A forklift mast valve is a stack: main housing, attachment section, end cover. Design the attachment section. Positions are y from the front and z from the feet, in mm.

- Spool: 16 diameter, 140 long bore along y, z 48. Its edges need 8 wide openings at y 18 and 122 (tank), 32 and 108 (ports), 46 and 94 (feed), 63 and 77 (open centre, in and out).
- Housing side: oil passes at 18/48, 63/48, 122/48 and 70/23 (pump), with their O-rings in the housing's face. A 15 mm check poppet at 46/23 opens 3 mm and lands on this section, which seals its bore.
- Cover side: oil passes at 18/48, 77/48, 122/48. The attachment's own check goes in at 70/23. The cover seals that bore, and is flat round the other three.
- Four M10 rods pass at 47/81, 93/81, 28/13, 112/13.
- Hoses: G1/4 on top, y 21 and 119.
- Spring cap in front, switch bracket behind: two M6 each. Seen from that end, one is 9.5 right and 19.5 up from the spool, the other 9.5 left and 19.5 down.
- Spool seals: an O-ring 16 x 2 at each end, held in a 28 mm seat by a plate 2 thick in front and a gland's flange 2.2 thick behind.
- 200 bar, 60 L/min, 0 to 80 °C.
- 3,000 a year.

Eight galleries ring the spool, and channels join them to ports and check, so this is a sand casting in GJL-300 round a core. Recesses 8 mm wide, milled from the bore, give each gallery the sharp edges that time the spool. The cored galleries are 6 mm wide, which leaves 1 mm to mill on each side. An 8 mm core would leave the cutter no stock, and if it lay 0.5 mm off, a rough edge 0.5 mm out of place. The channels to the ports are 6 mm wide too, and 12 mm across: about 69 mm², against 38 mm² in the 7 mm bore of a G1/4 fitting.

The section is 34 mm thick. The cored rings are 22 mm across, which leaves 6 mm to either joint face. At 200 bar that wall sees about 20 MPa × 22 / (2 × 6) = 37 MPa, low for an iron of 300 MPa.

The check's bore goes in from the cover side, with its seat 24 mm deep. Behind the seat an 11 mm hole runs straight on to the pump passage in the other face, so one line of tools makes the whole feed.

Over the housing's check I cut a ring groove with two walls. The inner wall keeps the O-ring out of the bore, and the poppet lands on the flat inside it.

The outline follows ports, rods and spool, and leaves out the iron between them. It drafts 1.5 degrees both ways from the middle.

CAD program (build123d, mm):

```python
"""Section."""

from math import radians, tan
from build123d import *

LENGTH = 140
SECTION_W = 34
SECTION_TOP = 92
SECTION_LOW = 2.5
MID = LENGTH / 2
STOCK = 2.5
DRAFT = 1.5
SPOOL_Z = 48
FEED_Z = 23
RODS = [(MID - 23, 81), (MID + 23, 81), (MID + 42, 13), (MID - 42, 13)]
AUX_PORTS = [MID - 49, MID + 49]
SPOT = 0.5
T1, A, P1, C1, C2, P2, B, T2 = GALLERIES = [MID + y for y in (-52, -38, -24, -7, 7, 24, 38, 52)]
GALLERY_W, CORE_W, RING_D, RECESS_D = 8, 6, 22, 19.5  # a milled recess 8 wide gives each gallery its two control edges; the core leaves it 1 of stock on each side
BORE = 16
SUNK = 0.2  # the front seal plate lies this far under the face, so that it never holds the spring cap off
GLAND_D = 28
SHEET = 2
SEAL_W = 2.7
GLAND_SEAT = SHEET + SUNK
END_SCREWS = [(9.5, 19.5), (-9.5, -19.5)]
POPPET_BORE = 15
POPPET_SEAT = 11
POPPET_DEPTH = 24
WAYS = {"+X": (1, 0, 0), "-X": (-1, 0, 0), "+Y": (0, 1, 0), "-Y": (0, -1, 0), "+Z": (0, 0, 1), "-Z": (0, 0, -1)}
POINT = tan(radians(20))
PIPE = {  # ISO 228 threads in ISO 1179-1 ports: major diameter, pitch, tap drill, stud length, flat seat
    "G1/8": (9.73, 0.907, 8.8, 8, 15), "G1/4": (13.16, 1.337, 11.8, 12, 24), "G3/8": (16.66, 1.337, 15.25, 12, 28),
    "G1/2": (20.96, 1.814, 19, 14, 32), "G3/4": (26.44, 1.814, 24.5, 16, 38)}


def port(size, *beyond, sunk=SPOT):
    d, pitch, core, stud, seat = PIPE[size]
    depth = sunk + stud + round(1.5 * pitch + 0.2, 1)
    return [("flat", seat, sunk)] * bool(sunk) + [("tap", d, depth, pitch), ("drill", core, depth + 3), *beyond]


def poppet_bore(start=0, reach=8):
    seat = start + POPPET_DEPTH
    return [("ream", POPPET_BORE, seat - 3), ("flat", POPPET_BORE - 0.25, seat),
            ("ream", POPPET_SEAT, seat + reach - 1), ("drill", POPPET_SEAT - 0.2, seat + reach)]


def spool_bore(x):
    steps = [("flat", GLAND_D, GLAND_SEAT), ("bore", 19.3, GLAND_SEAT + SEAL_W), ("hone", BORE, MID + 2)]
    return [("-Y", (x, 0, SPOOL_Z), steps), ("+Y", (x, LENGTH, SPOOL_Z), steps)]


M6 = [("tap", 6, 11, 1), ("drill", 5, 13.5)]
SHORT_M6 = [("tap", 6, 9.5, 1), ("drill", 5, 11)]  # behind, where the switch bracket's screws reach only 8 deep
FACE_SEAL = ("flat", 20, 1.5)  # takes an O-ring 16 x 2
POPPET_SEAL = 21  # what covers a poppet's bore has a groove with both walls, for an O-ring 17 x 2
SECTION_JOINT = [((y, SPOOL_Z), [("drill", 11, 7.5)]) for y in (T1, C2, T2)]
SECTION_GROOVE = ("-X", (-SECTION_W / 2, P1, FEED_Z))
SECTION_HOLES = [
    *spool_bore(0), *[("+Z", (0, y, SECTION_TOP), port("G1/4")) for y in AUX_PORTS],
    *[("-Y", (u, 0, SPOOL_Z + v), M6) for u, v in END_SCREWS],
    *[("+Y", (-u, LENGTH, SPOOL_Z + v), SHORT_M6) for u, v in END_SCREWS],
    *[("-X", (-SECTION_W / 2, y, SPOOL_Z), [("drill", 11, 7.5)]) for y in (T1, C1, T2)],
    *[("+X", (SECTION_W / 2, *at), [FACE_SEAL, *steps]) for at, steps in SECTION_JOINT],
    ("+X", (SECTION_W / 2, MID, FEED_Z), poppet_bore(reach=14)),
    *[("+X", (SECTION_W / 2, *at), [("drill", 11, SECTION_W + 0.5)]) for at in RODS]]


def gallery(y, width, *path):
    return "Y", y - CORE_W / 2, y + CORE_W / 2, width, path


SECTION_CORE = [
    *[gallery(y, RING_D, (0, SPOOL_Z)) for y in GALLERIES], *[gallery(y, 12, (0, SPOOL_Z), (0, 73)) for y in (A, B)],
    ("Y", AUX_PORTS[0] - 5, A, 11, [(0, 73)]), ("Y", B, AUX_PORTS[1] + 5, 11, [(0, 73)]),
    *[gallery(y, 12, (0, SPOOL_Z), (0, 26)) for y in (P1, P2)],
    ("X", -5, 3, 12, [(P1 + 4, 25), (P2 - 4, 25)]), ("X", -5, 3, 19, [(MID, FEED_Z - 1)])]


def turned(outline, grooves=()):
    """A solid of revolution about Z, closed to the axis at both ends of its outline."""
    with BuildPart() as piece:
        with BuildSketch(Plane.XZ):
            Polygon(*dict.fromkeys([(0, outline[0][1]), *outline, (0, outline[-1][1])]), align=None)
            for start, end, root in grooves:
                with Locations((root / 2, start)):
                    Rectangle(root, end - start, align=Align.MIN, mode=Mode.SUBTRACT)
        revolve(axis=Axis.Z)
    return piece.part


def on(face, at, out=0):
    """A place on a face, with z pointing out of it and, on upright faces, y up."""
    across = {"+X": "+Y", "-X": "-Y", "+Y": "-X"}.get(face, "+X")
    return Plane(at, WAYS[across], WAYS[face]).offset(out).location


def hole(steps):
    outline, depth = [], 0
    for (how, d, end, *more), (_, below, *_) in zip(steps, [*steps[1:], ("", 0)]):
        outline += [(d / 2, -depth), (d / 2, -end)]
        depth = end + (d - below) / 2 * (1 / tan(radians(more[0] / 2)) if how == "lead" else POINT * (how == "drill"))
    return turned([*outline, (0, -depth)][::-1])


def drill(holes):
    """Cuts stepped holes into the piece that is being built."""
    add([on(face, at) * hole(steps) for face, at, steps in holes], mode=Mode.SUBTRACT)


def prism(outline, z0, z1, corner=0, taper=0, edge=0):
    with BuildPart() as piece:
        with BuildSketch(Plane.XY.offset(z0)) as sketch:
            Polygon(*outline, align=None)
            if corner:
                fillet(sketch.vertices(), corner)
        extrude(amount=z1 - z0)
        if taper:
            draft(piece.faces().filter_by(Axis.Z, reverse=True), Plane.XY.offset(z0), taper)
        if edge:
            fillet(piece.edges().group_by(Axis.Z)[-1], edge)
    return piece.part


def both_sides(half):
    return [*[(MID + y, z) for y, z in half], *[(MID - y, z) for y, z in half[::-1]]]


def ring(outside, inside, z0, z1):
    with BuildPart() as piece:
        with BuildSketch(Plane.XY.offset(z0)):
            Circle(outside / 2)
            Circle(inside / 2, mode=Mode.SUBTRACT)
        extrude(amount=z1 - z0)
    return piece.part


def seal_groove(face, at):
    return on(face, at) * ring(POPPET_SEAL, POPPET_SEAL - 2 * SEAL_W, -FACE_SEAL[2], 0)


def recesses(x, galleries):
    return [on("+Y", (x, y, SPOOL_Z)) * turned([(RECESS_D / 2, -GALLERY_W / 2), (RECESS_D / 2, GALLERY_W / 2)]) for y in galleries]


def passages(runs):
    """The room that a sand core leaves."""
    solids = []
    for axis, start, end, width, path in runs:
        with BuildPart() as run:
            with BuildSketch(Plane.XZ.offset(-end) if axis == "Y" else Plane.YZ.offset(start)):
                if len(path) == 1:
                    with Locations(*path):
                        Circle(width / 2)
                for a, b in zip(path, path[1:]):
                    SlotCenterPoint((Vector(a) + Vector(b)) / 2, b, width)
            extrude(amount=end - start)
            rims = run.edges().group_by(Axis.Y if axis == "Y" else Axis.X)
            fillet(rims[0] + rims[-1], 2)
        solids.append(run.part)
    return solids[0] + solids[1:]


def section_casting():
    half = [(27, 6), (32, SECTION_LOW), (53, SECTION_LOW), (55, 22), (MID + STOCK, 22), (MID + STOCK, 78), (64, 81),
            (63, SECTION_TOP + STOCK), (36, SECTION_TOP + STOCK), (32, 87), (27, 91.5), (19, 91.5), (11, 85)]
    with BuildPart() as casting:
        add(Plane.YZ * prism(both_sides(half), 0, SECTION_W / 2 + STOCK, 4, DRAFT))
        mirror(about=Plane.YZ)
    return casting.part


with BuildPart() as section:
    add(section_casting())
    Box(SECTION_W, LENGTH, SECTION_TOP, align=(Align.CENTER, Align.MIN, Align.MIN), mode=Mode.INTERSECT)
    add(passages(SECTION_CORE), mode=Mode.SUBTRACT)
    add([*recesses(0, GALLERIES), seal_groove(*SECTION_GROOVE)], mode=Mode.SUBTRACT)
    drill(SECTION_HOLES)

result = section.part
```
